- One design of end frame for both the front and the rear of a bench instrument; 400 a year.
- Datum: middle of the end, z = 0 where the sheet shell butts, z outward. The bench is 79 mm below.
- Shell: 245 x 138 mm inside, but 251 mm wide above height -3. Its outside is 254 mm wide, from 71.5 below to 70.5 above the middle. M4 countersunk screws come through both side walls at z = -7, at heights -37 and -13.
- Panel: a plate 244.4 x 130.4 x 2.5 mm, corner radius 3.5, its back at z = 8.5, held by M4 screws at (±115.75, ±50.75).
- Units on the plate stand up to 10.5 mm proud and should be shielded from knocks.
- Behind the plate, hardware fills ±105 x ±61 mm, and ±109 mm across within 40 mm of mid-height. Two potentiometers, 9.5 mm across, sit at (-1, -58.5) and (26, -58.5).
- Wiped with dilute isopropanol. Little money for tooling.

Rim, panel seat, shoulder, spigot and screw bosses in one piece suit a casting. At 400 a year with little tooling money it is sand-cast in A356, milled where parts meet, and powder-coated.

The shoulder is 260 x 146 mm, so it covers the sheet edges all round. A 244 x 137 mm spigot reaches 14 mm into the shell with 0.5 mm of play at top, bottom and lower side walls, and takes the side screws in tapped holes. The rim runs out to z = 22, which is 11 mm beyond the plate and just above the tallest unit. It slopes 8° outside and 11° inside, which also frees the pattern, and is 2.5 mm thick at its edge.

The plate lies in a milled 245 x 131 mm seat. Behind it the opening is 232 x 127.6 mm, with a 14 mm square boss at each panel screw. A milled relief, 14 mm wide, clears the potentiometers by 1.25 mm. It is cut in every bezel, so that the two ends stay alike.

The part in CadQuery (millimetres):

```python
"""Bezel."""

from math import radians, tan
import cadquery as cq

WIDTH = 260
HEIGHT = 152


def corners(wide, high, at=(0, 0)):
    return [(at[0] + i * wide / 2, at[1] + j * high / 2) for i in (-1, 1) for j in (-1, 1)]


BEZEL_H, BEZEL_R, BEZEL_DEPTH, RIM = 146, 11, 22, 2.5
OUTER_SLOPE, INNER_SLOPE, DRAFT, STOCK = 8, 11, 2, 1.5
SEAT, SEAT_Z = (245, 131, 3.5), 8.5
SPIGOT, SPIGOT_L = (244, 137, 5), 14
OPENING, BOSS, BOSS_THREAD = (232, 127.6), 14, 10
PANEL_SCREWS = corners(231.5, 101.5)
MID_Z = HEIGHT - BEZEL_H / 2
BEZEL_SCREW_Z = (42, 66)
MODE_PITCH = 27
MODE_X = -1
POT_Y = -58.5
RELIEF_D, RELIEF_Y = 14, POT_Y + 1  # milled in the bezel to clear the potentiometers


def rounded(wide, high, radius):
    return cq.Sketch().rect(wide, high).vertices().fillet(radius).reset()


def opening_cutter():
    """The opening around the screw bosses, with draft both ways from its waist."""
    opening = (
        cq.Sketch()
        .rect(*OPENING)
        .push(PANEL_SCREWS)
        .rect(BOSS, BOSS, mode="s")
        .reset()
        .vertices()
        .fillet(2.9)
        .reset()
    )
    waist = opening.faces().val().outerWire().moved(cq.Location((0, 0, -STOCK)))
    flared = waist.offset2D(BEZEL_DEPTH * tan(radians(DRAFT)))[0]
    lower, upper = [
        cq.Solid.makeLoft([waist, flared.moved(cq.Location((0, 0, z)))], True)
        for z in (-BEZEL_DEPTH, BEZEL_DEPTH)
    ]
    return cq.Workplane(obj=lower).union(cq.Workplane(obj=upper))


# Sloping frame and spigot
bezel = (
    cq.Workplane("XY")
    .placeSketch(rounded(WIDTH, BEZEL_H, BEZEL_R))
    .extrude(BEZEL_DEPTH, taper=OUTER_SLOPE)
)
bezel = bezel.union(cq.Workplane("XY").placeSketch(rounded(*SPIGOT)).extrude(-SPIGOT_L))

# Sloping inside of the rim
inset = BEZEL_DEPTH * tan(radians(OUTER_SLOPE)) + RIM
bezel = (
    bezel.copyWorkplane(cq.Workplane("XY", origin=(0, 0, BEZEL_DEPTH)))
    .placeSketch(rounded(WIDTH - 2 * inset, BEZEL_H - 2 * inset, BEZEL_R - inset))
    .cutBlind(SEAT_Z + STOCK - BEZEL_DEPTH, taper=INNER_SLOPE)
)

# Opening and panel seat
bezel = bezel.cut(opening_cutter())
bezel = bezel.cut(
    cq.Workplane("XY", origin=(0, 0, SEAT_Z)).placeSketch(rounded(*SEAT)).extrude(BEZEL_DEPTH)
)

# Potentiometer relief
bezel = bezel.cut(
    cq.Workplane("XY")
    .center(MODE_X + MODE_PITCH / 2, RELIEF_Y)
    .slot2D(MODE_PITCH + RELIEF_D, RELIEF_D)
    .extrude(SPIGOT_L, both=True)
)

# Panel screws
bezel = (
    bezel.copyWorkplane(cq.Workplane("XY", origin=(0, 0, SEAT_Z)))
    .pushPoints(PANEL_SCREWS)
    .hole(4, BOSS_THREAD)
)

# Bezel screws, through the side walls
for side in (-1, 1):
    bezel = bezel.cut(
        cq.Workplane("YZ", origin=(side * SPIGOT[0] / 2, 0, 0))
        .pushPoints([(z - MID_Z, -SPIGOT_L / 2) for z in BEZEL_SCREW_Z])
        .circle(2)
        .extrude(-side * BOSS_THREAD)
    )

result = bezel
```
